- Joins the front and rear of a carriage under the beam it slides on, and carries two air pads that press up on the beam.
- Datum: beam's underside on its centreline, mid-carriage; x along the beam, y rearward, z up (mm).
- Carriage faces at z −23: front one y −91 to −72 (from −96 beyond x ±33), M6 threads at x ±28, y −84; rear one y 81 to 93, threads at x ±28, y 87.
- Pads: 50 across, on studs with M12 × 1 threads, at x ±82, y 12; 430 N each, downward on this part.
- A glass scale lies under the beam at y −36 to −24. Its read head needs a face at y −23, square to the scale, with M3 screws at x 84 and 96, z −29.
- An upright ram passes at y −112.
- 300 a year.

The two pads push down with 860 N between supports 171 mm apart, and sit well outside the four screws. That gives a cross: a spine 80 mm wide from front to rear, and arms 216 mm across that carry the pads.

In 12 mm 6061 the spine sees about 12 MPa where it leaves the arms, and an arm's root 430 × 42 / 1,680 = 11 MPa. The thickness also gives the M12 × 1 studs their thread.

The outline is laser-cut. The arms' front edge at y −23 carries the read head, and a laser edge isn't square enough to align an optical head. It is therefore cut with stock and milled, then tapped M3. The spine's front end at y −96 stays 16 mm clear of the ram.

The part in CadQuery (millimetres):

```python
"""Tie. Closes the carriage under the beam. The pads in its arms hold the carriage down with 430 N each, and one arm carries the X read head."""

import math
import cadquery as cq

SIDES = (-1, 1)
STUD_M = 12
PLATE_T = 12
WALL_FRONT = -96
WALL_PARTING = -84
WALL_LOW = -23
DECK_REAR = 81
TOP_PAD_HALF = 82
UNDER_PAD_Y = 12
TIE_HALF, TIE_ARM_HALF, TIE_ARM = 40, 108, (-23, 47)
HEAD_W = 14
HEAD_SCREW_Z = 29
PITCH = {3: 0.5, 4: 0.7, 5: 0.8, 6: 1, 8: 1.25, 10: 1.5, 12: 1.75}
CLEAR = {3: 3.4, 4: 4.5, 5: 5.5, 6: 6.6, 8: 9, 10: 11, 12: 13.5}
DRILL_POINT = 1 / math.tan(math.radians(59))

X_HEAD = 90
STRIKER_Y = DECK_REAR + PLATE_T / 2
TIE_SCREWS = [(s * 28, y) for y in (WALL_PARTING, STRIKER_Y) for s in SIDES]
READ_HEAD_SCREW_M, READ_HEAD_SCREW_L = 3, 20


def mirrored(points):
    """A whole outline from its right half."""
    return [*points, *((-x, y) for x, y in reversed(points))]


def tapped(point, m, depth):
    """A blind thread along Y, with its core hole that ends in the drill's point."""
    core = round(m - PITCH[m] + 0.01, 1) / 2
    bottom = depth + 2 * PITCH[m]
    return (
        cq.Workplane("XY", origin=point)
        .polyline([(0, 0), (m / 2, 0), (m / 2, depth), (core, depth), (core, bottom), (0, bottom + DRILL_POINT * core)])
        .close()
        .revolve(360, (0, 0), (0, 1))
    )


front, rear = TIE_ARM

# The right half's corners: x, y, radius
corners = [
    (TIE_HALF, WALL_FRONT, 6),
    (TIE_HALF, front, 7),
    (TIE_ARM_HALF, front, 2),
    (TIE_ARM_HALF, rear, 10),
    (TIE_HALF, rear, 7),
    (TIE_HALF, DECK_REAR + PLATE_T, 6),
]
tie = (
    cq.Workplane("XY", origin=(0, 0, WALL_LOW - PLATE_T))
    .polyline(mirrored([(x, y) for x, y, _ in corners]))
    .close()
    .extrude(PLATE_T)
)
for x, y, radius in corners:
    tie = (
        tie.edges("|Z")
        .filter(lambda e: abs(abs(e.Center().x) - x) < 0.01 and abs(e.Center().y - y) < 0.01)
        .fillet(radius)
    )

# Pad studs and tie screws
tie = (
    tie.faces(">Z")
    .workplane(origin=(0, 0, 0))
    .pushPoints([(s * TOP_PAD_HALF, UNDER_PAD_Y) for s in SIDES])
    .hole(STUD_M)
)
tie = tie.faces(">Z").workplane(origin=(0, 0, 0)).pushPoints(TIE_SCREWS).hole(CLEAR[6])

# Read head screws, in the front of the right arm
thread_depth = math.ceil(READ_HEAD_SCREW_L - HEAD_W + 2 * PITCH[READ_HEAD_SCREW_M])
for s in SIDES:
    tie = tie.cut(tapped((X_HEAD + s * 6, front, -HEAD_SCREW_Z), READ_HEAD_SCREW_M, thread_depth))

result = tie
```
